- 1,200 a year, for small pivots in a vacuum robot.
- It closes a pair of angular-contact bearings, 17 × 26, ground so that 100 N of preload appears when their inner rings are clamped face to face.
- Heights from the top of the inner rings. The pin inside them is 17 across, ends at −0.4, and has an M4 thread in its middle, good for about 2.6 kN of clamping.
- Only the inner rings may be touched; they are 20 across.
- A part that moves against it surrounds it: 22.5 inside, with a ceiling at 4.5.

The preload is ground into the bearings, so this part only has to shut the rings fully and stay off everything else. It is a plain disc, 19.5 across: wide enough to cover the inner rings' faces from 17 outward, just inside their 20 mm edge, and 1.5 clear of the moving part on each side. The pin stops short by 0.4, so a flat underside is enough and no step is needed.

Thickness is 3.5. That takes the whole countersink of an M4 flat head, 2.2 deep, with 1.3 left under it, and keeps 1 mm to the ceiling. A cap screw's 4 mm head wouldn't fit above any useful disc here.

The 2.6 kN spreads over roughly 55 mm² of ring face, or 47 MPa, which is easy for 304. It is turned and countersunk from bar, parted off and faced, so the clamping face is true.

CAD program (build123d, mm):

```python
"""Pivot retainer."""

from build123d import *

BREAK = 0.3
CLEAR = {2: 2.4, 3: 3.4, 4: 4.5, 5: 5.5, 6: 6.6}
FLAT_HEAD = 2.24  # ISO 10642: head over thread diameter
PIVOT_RETAINER_T = 3.5
PIVOT_RING_D = 19.5


def outline(points):
    """A turned profile, given as (diameter, z) or (diameter, z, chamfer), as (radius, z) with the chamfers cut."""
    corners, out = [Vector(p[0] / 2, p[1]) for p in points], []
    for k, (p, corner) in enumerate(zip(points, corners)):
        sides = (corners[k - 1], corners[(k + 1) % len(corners)])
        out += [corner + (side - corner).normalized() * p[2] for side in sides] if len(p) > 2 else [corner]
    return [(v.X, v.Y) for v in out]


def section(points):
    return Face(Wire.make_polygon([(r, 0, z) for r, z in outline(points)]))


PIVOT_RETAINER = [(CLEAR[4], 0), (PIVOT_RING_D, 0), (PIVOT_RING_D, PIVOT_RETAINER_T, BREAK), (CLEAR[4], PIVOT_RETAINER_T, (4 * FLAT_HEAD - CLEAR[4]) / 2)]

with BuildPart() as retainer:
    revolve(section(PIVOT_RETAINER), Axis.Z)

result = retainer.part
```
